Two wire bundles cross a circuit board in a robot's wrist, and as the joint turns by up to 270° each way their twist must not reach the plugs. Measured from the joint's axis and the board's upper face, one bundle comes up on the axis through an 18 mm hole, the other through a slot 11 mm wide that starts 28 mm out; the board has two 2.2 mm holes, 14 and 22.5 mm out on the line between the bundles, reached from below. A bracket has to hold both bundles with ordinary cable ties under a cover 22.8 mm above the board, at a rate of 4,000 a year.

Each bundle needs a firm post right beside it, so I bend a strip of 2 mm DC01 steel into a U, 7 mm wide, and coat it black. One tab stands 4 mm from the axis, over the hole, so the wires stay close to the centre and twist instead of swinging round. The other stands 29 mm out, at the start of the slot. Both are 13 mm high, which leaves 9.8 mm under the cover for the wires to turn toward their plugs.

Each tab is waisted to 4.6 mm over a height of 4 mm, so a tie cannot slip up or down. The sheet's thickness gives M2 screws from below five pitches of thread, and no nuts are needed on the crowded side.

CAD program (CadQuery, mm):

```python
"""Small tie bracket."""

import cadquery as cq


class Small:
    """J4 to J6, round a strain wave reducer of size 17."""
    tube_d = 16
    notch_x = 28
    tabs = (13, 13)


TIE_X, TIE_W, TIE_T, TIE_DROP = 4, 7, 2, 4  # tie bracket: its inner tab stands this far from the axis, and a tie lies so far under a tab's top


def tie_screw_spots(j):
    return [(j.tube_d / 2 + 6, 0), (j.notch_x - 5.5, 0)]


j = Small

outer = j.notch_x + 1

# bent strip, with an inner radius of one thickness
part = (
    cq.Workplane("XZ")
    .moveTo(TIE_X + 2 * TIE_T, 0)
    .lineTo(outer - 2 * TIE_T, 0)
    .tangentArcPoint((outer, 2 * TIE_T), relative=False)
    .lineTo(outer, j.tabs[1])
    .lineTo(outer - TIE_T, j.tabs[1])
    .lineTo(outer - TIE_T, 2 * TIE_T)
    .tangentArcPoint((outer - 2 * TIE_T, TIE_T), relative=False)
    .lineTo(TIE_X + 2 * TIE_T, TIE_T)
    .tangentArcPoint((TIE_X + TIE_T, 2 * TIE_T), relative=False)
    .lineTo(TIE_X + TIE_T, j.tabs[0])
    .lineTo(TIE_X, j.tabs[0])
    .lineTo(TIE_X, 2 * TIE_T)
    .tangentArcPoint((TIE_X + 2 * TIE_T, 0), relative=False)
    .close()
    .extrude(TIE_W / 2, both=True)
)

# notches for the ties
for x, top in zip((TIE_X, outer), j.tabs):
    part = part.cut(
        cq.Workplane("YZ", origin=(x, 0, top - TIE_DROP))
        .pushPoints([(-TIE_W / 2 + 0.6, 0), (TIE_W / 2 - 0.6, 0)])
        .rect(1.2, 4)
        .extrude(TIE_T, both=True)
    )

# screw holes
part = part.cut(cq.Workplane("XY").pushPoints(tie_screw_spots(j)).circle(1).extrude(TIE_T))

result = part
```
